- Closes the top of a robot's steel floor stand and carries the robot's cast base. Datum: the plate's centre.
- Above: the base's foot, 496 × 530 mm. It is hollow over a 360 mm circle in the middle and needs one flat plane under its rim.
- Four M20 screws come down through the foot at (±125, ±228). Two 12 mm dowels, 30 mm long, stand half in each piece at (125, −196) and (−125, 196).
- Below: a rectangular steel column, 488 × 524 mm outside, with 6 mm walls.
- Load: 10 kN m of tipping in any direction, and 11 kN m of twist when the robot runs into its base axis's stop.
- Indoors, in a welding shop. 1,000 a year.

The plate has to be weldable to the column, thick enough to thread, and flat once the stand is finished. I cut it from 25 mm S235 by laser, 504 × 540 mm, which leaves an 8 mm ledge round the column for a fillet weld.

Welding pulls the plate out of true, so the seat is faced afterwards, down to 23 mm. Only the part outside a 330 mm circle is faced. The middle stays as rolled and stands 2 mm proud inside the hollow base, where it touches nothing.

Tipping over the long side puts 10 kN m / 0.25 m = 40 kN on two screws, 20 kN each, and the M20 threads run through the full 23 mm. The dowel holes are blind, 16 mm deep. A 260 mm hole in the middle takes off about 10 kg. Six 6.6 mm holes on a 295 mm circle hold the plate in its fixture, and the base hides them.

CAD program (CadQuery, mm):

```python
"""Top plate."""

import cadquery as cq

REAMER_SPARE = 0.6
BASE_DOWEL_D, BASE_DOWEL_LENGTH = 12, 30  # a parallel pin, ISO 2338, that stands half in each piece
DOWEL_DEPTH = BASE_DOWEL_LENGTH / 2 + 1
DOWEL_DRILL_D, DOWEL_DRILL_DEPTH = BASE_DOWEL_D - 0.2, DOWEL_DEPTH + REAMER_SPARE

FIXTURE_HOLE_D = 6.6
TOP_LENGTH, TOP_WIDTH, TOP_CORNER_R = 504, 540, 10
TOP_STOCK, TOP_THICK, TOP_HOLE_D = 25, 23, 260  # faced after welding
TOP_LAND_D, TOP_FIXTURE_CIRCLE_D = 330, 295  # its middle stays as rolled, inside the hollow base
BASE_BOLT_D = 20
BASE_BOLT_SPACING = 250, 456
BASE_DOWELS = (125, -196), (-125, 196)

top = (
    cq.Workplane("XY")
    .rect(TOP_LENGTH, TOP_WIDTH)
    .extrude(TOP_THICK)
    .edges("|Z")
    .fillet(TOP_CORNER_R)
    .union(cq.Workplane("XY").circle(TOP_LAND_D / 2).extrude(TOP_STOCK))
)

top = (
    top.faces(">Z")
    .workplane(origin=(0, 0, 0))
    .hole(TOP_HOLE_D)
    .faces(">Z")
    .workplane(origin=(0, 0, 0))
    .polarArray(TOP_FIXTURE_CIRCLE_D / 2, 0, 360, 6)
    .hole(FIXTURE_HOLE_D)
    .faces(">Z")
    .workplane(origin=(0, 0, 0))
    .rarray(*BASE_BOLT_SPACING, 2, 2)
    .hole(BASE_BOLT_D)
)

# reamed hole, ending in the drill's point
dowel_hole = (
    cq.Workplane("XZ")
    .polyline([
        (0, 0),
        (BASE_DOWEL_D / 2, 0),
        (BASE_DOWEL_D / 2, -DOWEL_DEPTH),
        (DOWEL_DRILL_D / 2, -DOWEL_DEPTH),
        (DOWEL_DRILL_D / 2, -DOWEL_DRILL_DEPTH),
        (0, -DOWEL_DRILL_DEPTH - 0.3 * DOWEL_DRILL_D),
    ])
    .close()
    .revolve(360, (0, 0), (0, 1))
)
for x, y in BASE_DOWELS:
    top = top.cut(dowel_hole.translate((x, y, TOP_THICK)))

result = top
```
